This gear turns a small servo's arm and its position sensor. Datum: wheel's underside, z up, in mm.

- Driver: 9 teeth, module 0.2, 25°, shifted out 0.35, centre 3.92 away, up to z 2.2; ratio 3.33.
- Sensor shaft: 0.9 round up to z −0.1, then flatted 0.25 from its axis, to z 1.95; the flat faces +x at mid-travel. No lost motion.
- Gear below: 2.1 across, top at z −0.15. Another wheel passes at z −0.2.
- Case: ceiling z 2.3; 3.26 bearing bore to z 3.1; then a 3 × 0.7 O-ring in a 4.2 bore. A stop groove in the ceiling, radii 2.05 to 2.8, 0.5 deep, spans ±85° about −x; stop at ±70°.
- Arm: splined socket, 3 across, 20 teeth, z 4.25 to 6.25. One gap between the socket's teeth lies on the arm's line, which stands 6° from +x towards +y at mid-travel. Its M1.6 thread-forming screw reaches z 3.15.

Stall torque 40 N mm; damp air. 50,000 yearly.

Wheel, journal, stop and spline in one moulding leave no joints to slip. The 30 teeth carry 40 / 3 = 13.3 N at stall, or about 78 MPa at their roots over 2.2 mm of face, so the material is PA6-GF30.

The journal is 3.2 mm across. Its 0.06 mm of play leaves room for the nylon to swell in damp. A 30° lug, 0.5 mm high, meets the groove's ends at ±70°. It bears on 0.55 × 0.4 mm, or 75 MPa at stall, so it is a last resort.

The flatted socket is 0.02 mm tight on round and flat alike, and seats on the shaft's step, so the sensor follows exactly. The screw's 1.35 mm pilot ends 0.55 mm above the socket, which keeps water from passing through the middle.

A 0.1 mm collar faces the gear below. The gates lie in a pocket 0.9 mm deep, clear of the wheel that passes underneath.

The part in CadQuery (millimetres):

```python
"""Output gear."""

import math
import cadquery as cq

DRAFT = 0.5
EDGE_BREAK = 0.1
RUN_FIT = 0.05
POT_PRESS = 0.02
END_PLAY = 0.1
LEAD_IN = 0.3
TIP_ROOM = 0.55
MESHES = [(0.15, 10, 42, 20, 0.4), (0.15, 10, 42, 20, 0.4), (0.15, 11, 41, 20, 0.4), (0.2, 9, 30, 25, 0.35)]
WHEEL_ADDENDUM = 1.1
ROOT_ROUND = 0.45
GEAR_2 = (11.1, 11.9, 13.1)
GEAR_3 = (12.05, 13.05, 15.45)
THRUST_H, JOURNAL_D = 0.1, 3.2  # the output gear's collar over gear 2, and its journal
OUTPUT_Z = GEAR_2[2] + RUN_FIT + THRUST_H
OUTPUT_FACE = GEAR_3[2] - OUTPUT_Z
POCKET_INNER_R, POCKET_OUTER_R, POCKET_DEPTH = 1.2, 1.9, 0.9  # under the output wheel
GATES = 3
OUTPUT_GATE_R = 1.65
GATE_WELL_D = 1
PIN_CHAMFER = 0.08
LUG_INNER_R, LUG_R, LUG_H, LUG_HALF = 2.15, 2.7, 0.5, 15
SPLINE_D = 3
SPLINE_ROOT_D = 2.64
SPLINE_TEETH = 20
SPLINE_L = 2
POT_SHAFT_D, POT_SHAFT_FLAT, POT_SHAFT_TOP = 0.9, 0.25, 15.2
HORN_Z, HORN_ANGLE = 17.5, 6
HORN_H = 7.2
HEAD_SEAT_DEPTH = 0.3
BUTTON_D = 1.6
HORN_SCREW_L = 8
BUTTON_PILOT_D = 1.35
PILOT_DEPTH = HORN_SCREW_L - (HORN_H - HEAD_SEAT_DEPTH - SPLINE_L) + TIP_ROOM
SPLINE_TOP, SOCKET_DEPTH = HORN_Z + SPLINE_L - OUTPUT_Z, POT_SHAFT_TOP + END_PLAY - OUTPUT_Z  # in the output gear, from its underside


def polar(radius, degrees):
    return radius * math.cos(math.radians(degrees)), radius * math.sin(math.radians(degrees))


def sector(z, inner, outer, middle, half):
    """A piece of a ring about the axis."""
    return (
        cq.Workplane("XY", origin=(0, 0, z))
        .moveTo(*polar(outer, middle - half))
        .threePointArc(polar(outer, middle), polar(outer, middle + half))
        .lineTo(*polar(inner, middle + half))
        .threePointArc(polar(inner, middle), polar(inner, middle - half))
        .close()
    )


def gear_outline(module, teeth, angle, shift, addendum):
    """Involute teeth with round roots."""
    alpha = math.radians(angle)
    pitch = module * teeth / 2
    base, root, tip = pitch * math.cos(alpha), pitch - module * (1.25 - shift), pitch + module * (addendum + shift)
    foot = max(base, root + ROOT_ROUND * module)
    flank = (foot + tip) / 2
    step = 360 / teeth

    def half_tooth(radius):
        roll = math.acos(min(base / radius, 1))
        return math.degrees((math.pi / 2 + 2 * shift * math.tan(alpha)) / teeth + math.tan(alpha) - alpha - math.tan(roll) + roll)

    outline = cq.Workplane("XY").moveTo(*polar(foot, -half_tooth(foot)))
    for k in range(teeth):
        middle = step * k
        outline = (
            outline
            .threePointArc(polar(flank, middle - half_tooth(flank)), polar(tip, middle - half_tooth(tip)))
            .threePointArc(polar(tip, middle), polar(tip, middle + half_tooth(tip)))
            .threePointArc(polar(flank, middle + half_tooth(flank)), polar(foot, middle + half_tooth(foot)))
            .threePointArc(polar(root, middle + step / 2), polar(foot, middle + step - half_tooth(foot)))
        )
    return outline.close()


def wheel_outline(mesh):
    module, _, teeth, angle, shift = MESHES[mesh]
    return gear_outline(module, teeth, angle, -shift, WHEEL_ADDENDUM)


def spline_outline(phase):
    """The 3 mm, 20-tooth servo spline"""
    corners = ((SPLINE_D, -0.1), (SPLINE_D, 0.1), (SPLINE_ROOT_D, 0.4), (SPLINE_ROOT_D, 0.6))
    points = [polar(d / 2, phase + 360 * (k + part) / SPLINE_TEETH) for k in range(SPLINE_TEETH) for d, part in corners]
    return cq.Workplane("XY").polyline(points).close()


def flatted_shaft_outline(z, grown):
    """The keyed end of the potentiometer's shaft"""
    radius, flat = POT_SHAFT_D / 2 + grown, POT_SHAFT_FLAT + grown
    half = math.sqrt(radius**2 - flat**2)
    return (
        cq.Workplane("XY", origin=(0, 0, z))
        .moveTo(flat, -half)
        .lineTo(flat, half)
        .threePointArc((-radius, 0), (flat, -half))
        .close()
    )


def make_output_gear():
    gear = wheel_outline(3).extrude(OUTPUT_FACE)

    # Journal, stop lug and spline
    journal = (
        cq.Workplane("XY")
        .circle(JOURNAL_D / 2)
        .extrude(SPLINE_TOP - SPLINE_L - END_PLAY)
        .faces(">Z")
        .edges()
        .chamfer(PIN_CHAMFER)
    )
    lug = sector(OUTPUT_FACE, LUG_INNER_R, LUG_R, 180, LUG_HALF).extrude(LUG_H)
    spline = spline_outline(HORN_ANGLE).extrude(SPLINE_TOP)
    outside = SPLINE_D / 2 + RUN_FIT
    spline_lead_in = (
        cq.Workplane("XZ")
        .polyline([(outside - LEAD_IN, SPLINE_TOP), (outside, SPLINE_TOP - LEAD_IN), (outside, SPLINE_TOP)])
        .close()
        .revolve(360, (0, 0), (0, 1))
    )
    gear = gear.union(journal).union(lug).union(spline).cut(spline_lead_in)

    # Thrust collar and pocket under the wheel; the gates lie in bays of the pocket
    collar = cq.Workplane("XY").circle(POCKET_INNER_R - EDGE_BREAK).extrude(-THRUST_H)
    core = cq.Workplane("XY").circle(POCKET_INNER_R).extrude(POCKET_DEPTH, taper=-DRAFT)
    pocket = cq.Workplane("XY").circle(POCKET_OUTER_R).extrude(POCKET_DEPTH, taper=DRAFT).cut(core)
    gate_wells = (
        cq.Workplane("XY")
        .polarArray(OUTPUT_GATE_R, 0, 360, GATES)
        .circle(GATE_WELL_D / 2)
        .extrude(POCKET_DEPTH, taper=DRAFT)
    )
    gear = gear.union(collar).cut(pocket).cut(gate_wells)

    # The flatted socket is tight on the potentiometer's shaft, round and flat alike, and stops on the step of the flat
    socket = flatted_shaft_outline(-THRUST_H, -POT_PRESS / 2).extrude(THRUST_H + SOCKET_DEPTH)
    socket_lead_in = flatted_shaft_outline(-THRUST_H, EDGE_BREAK).extrude(LEAD_IN, taper=30)
    gear = gear.cut(socket).cut(socket_lead_in)

    # Pilot of the horn screw
    return (
        gear.faces(">Z")
        .workplane(origin=(0, 0, SPLINE_TOP))
        .cskHole(BUTTON_PILOT_D, BUTTON_D, 60, depth=PILOT_DEPTH)
    )


result = make_output_gear()
```
